To close a pipe clamp by hand, a bolt swings up from a fork into a slot and a wing nut pulls on it. Take its pivot as datum: a 4.5 mm pin across a fork with a 7 mm gap, whose rounded end lies 6.5 mm behind the pin. The nut, threaded M6 for 13.5 mm, bears 22.8 mm from the pivot when the clamp is tight, across a slot 7 mm wide. On a new gasket that seat starts up to 8 mm further out, and the nut must already hold there. The pull reaches 2,500 N. One per clamp makes 5,000 a year, all used wet.

Length is the first question. At 35.5 mm from the pivot, the bolt fills 12.7 mm of the nut when tight. With the seat 8 mm further out there are still more than 4 mm of thread to start on.

It is 304, formed with its eye, drilled, threaded and oiled, because stainless threads seize when dry. The thread is the weakest section: 2,500 / 20.1 = 124 MPa, against a yield of 205.

The eye is a 10 mm ball with two flats 6.4 mm apart. The flats guide it in the fork with 0.3 mm a side, and the ball shape clears the fork's rounded end as it swings. Its 4.7 mm hole turns freely on the pin. The shank is 5.35 mm, the blank of the rolled thread, and a 0.5 mm chamfer at the tip helps the nut on.

CAD program (CadQuery, mm):

```python
"""Swing bolt."""

import cadquery as cq

TONGUE_W = 6.4
PIVOT_HOLE = 4.7
BOLT_M, BOLT_P, BOLT_L, BOLT_THREAD = 6, 1, 35.5, 27
SHANK_D = 5.35  # the blank of the rolled thread
EYE_D = 10

eye = cq.Workplane("XY").sphere(EYE_D / 2).intersect(
    cq.Workplane("XY").box(2 * EYE_D, TONGUE_W, 2 * EYE_D)
)
shank = cq.Workplane("XY").circle(SHANK_D / 2).extrude(BOLT_L - BOLT_THREAD)
thread = (
    cq.Workplane("XY", origin=(0, 0, BOLT_L - BOLT_THREAD))
    .circle(BOLT_M / 2)
    .extrude(BOLT_THREAD)
    .faces(">Z")
    .chamfer(BOLT_P / 2)
)
pivot = cq.Workplane("XZ").circle(PIVOT_HOLE / 2).extrude(EYE_D / 2, both=True)

result = eye.union(shank).union(thread).cut(pivot)
```
